The stem of a tyre gauge joins its socket to the hose adapter and houses two valves. Measure from the face where the 8.3 mm adapter meets it. The socket's face is 27.2 mm below; its port is 8.6 mm wide for 2.9 mm, then M8 x 0.75 to 9.5 mm deep. The adapter's port is 6.6 mm wide for 1.4 mm, then M6 x 0.75 to 9 mm. O-rings 7x1 and 5x1 seal them. A check poppet in the adapter rests 8.55 mm above the face and must be stopped after 0.75 mm; its 3 mm wide spring then needs 5 mm of length. A bleed valve enters from the side, 10 mm below the face: spigot 4.05 mm, a 5.8 mm foot 3.3 mm from the axis, and a 2.9 mm pin head that travels 2.2 mm past the axis. It must point in a set direction after assembly. Loads are 125 psi, and 50 N sideways up to 11 mm above the face. The stem is handled and seen.

All of this is round about one axis except the side port, so the stem is turned from C360 brass bar, one end per chucking, and chromed.

It has no seating shoulder at the socket. The 8.3 mm barrel enters the 8.6 mm port by 1.1 mm, and the O-ring seals radially on a 7 mm neck. The stem can thus turn half a turn either way to aim the side port. Thread lock must hold it there. At the neck, 50 N on a 40.7 mm lever gives 61 MPa.

The upper spigot has a 5 mm neck and an M6 thread, and ends 7.8 mm above the face, where it stops the poppet. A well, 3.3 mm wide and 5 mm deep, takes the spring. A 2.5 mm bore carries the air.

The side port is reamed to 4.0 mm for a press fit, with a 6.6 mm spot face for the foot. It ends 2.7 mm past the axis, clear of the pin, and leaves at least 0.85 mm of wall.

CAD program (FreeCAD, mm):

```python
"""Valve body. z = 0 is the barrel's end in the socket, and z runs towards the adapter, whose face is at z = 28.3.
SOCKET_Y1, SEAM_Y and PORT_Y are places along the whole gauge; BODY_Y turns them into z."""

import FreeCAD as App
import Part
from FreeCAD import Vector

SOCKET_Y1 = 26.8
STEM_D = 8.3
SEAM_Y = 54
PORT_Y = 44
EDGE = 0.2
THREAD_D = 6
THREAD_L = 6.4
NECK_D = 5
NECK_L = 1.4
ROOT_D = 8
ROOT_L = 5.8
ROOT_NECK = 7
ROOT_IN = 1.1  # no shoulder seats: the stem is turned half a turn in or out until the side port points the set way, and locked
BORE_D, WELL_D, WELL_L = 2.5, 3.3, 5
BODY_Y = SOCKET_Y1 - ROOT_IN
BODY_L, PORT_Z = SEAM_Y - BODY_Y, PORT_Y - BODY_Y
HOUSING_FROM = 3.3
PORT_D = 4
PORT_REAMED = -1.5
PORT_DRILL = 3.8
PORT_FLOOR = -2.7
SPOT_D = 6.6

TOP_Z = BODY_L + NECK_L + THREAD_L
BOTTOM_Z = -NECK_L - ROOT_L


def edge_height(edge):
    return edge.CenterOfMass.z


# stem
stem = Part.makeCylinder(STEM_D / 2, BODY_L)
stem = stem.makeChamfer(EDGE / 2, [min(stem.Edges, key=edge_height)])
stem = stem.makeChamfer(EDGE, [max(stem.Edges, key=edge_height)])

# threaded spigot
neck = Part.makeCylinder(NECK_D / 2, NECK_L, Vector(0, 0, BODY_L))
thread = Part.makeCylinder(THREAD_D / 2, THREAD_L, Vector(0, 0, BODY_L + NECK_L))
thread = thread.makeChamfer((THREAD_D - NECK_D) / 2, [max(thread.Edges, key=edge_height)])

# threaded root
root_neck = Part.makeCylinder(ROOT_NECK / 2, NECK_L, Vector(0, 0, -NECK_L))
root = Part.makeCylinder(ROOT_D / 2, ROOT_L, Vector(0, 0, BOTTOM_Z))
root = root.makeChamfer((ROOT_D - ROOT_NECK) / 2, [min(root.Edges, key=edge_height)])

body = stem.fuse(neck).fuse(thread).fuse(root_neck).fuse(root)

# bore and well
bore = Part.makeCylinder(BORE_D / 2, TOP_Z - BOTTOM_Z + 2, Vector(0, 0, BOTTOM_Z - 1))
well = Part.makeCylinder(WELL_D / 2, WELL_L + 1, Vector(0, 0, TOP_Z - WELL_L))
body = body.cut(bore).cut(well)

# side port, opening towards -X
port_dir = Vector(-1, 0, 0)
drilled = Part.makeCylinder(PORT_DRILL / 2, PORT_REAMED - PORT_FLOOR, Vector(-PORT_FLOOR, 0, PORT_Z), port_dir)
reamed = Part.makeCylinder(PORT_D / 2, HOUSING_FROM - PORT_REAMED, Vector(-PORT_REAMED, 0, PORT_Z), port_dir)
spot = Part.makeCylinder(SPOT_D / 2, 2, Vector(-HOUSING_FROM, 0, PORT_Z), port_dir)

result = body.cut(drilled).cut(reamed).cut(spot).removeSplitter()
Part.show(result)
```
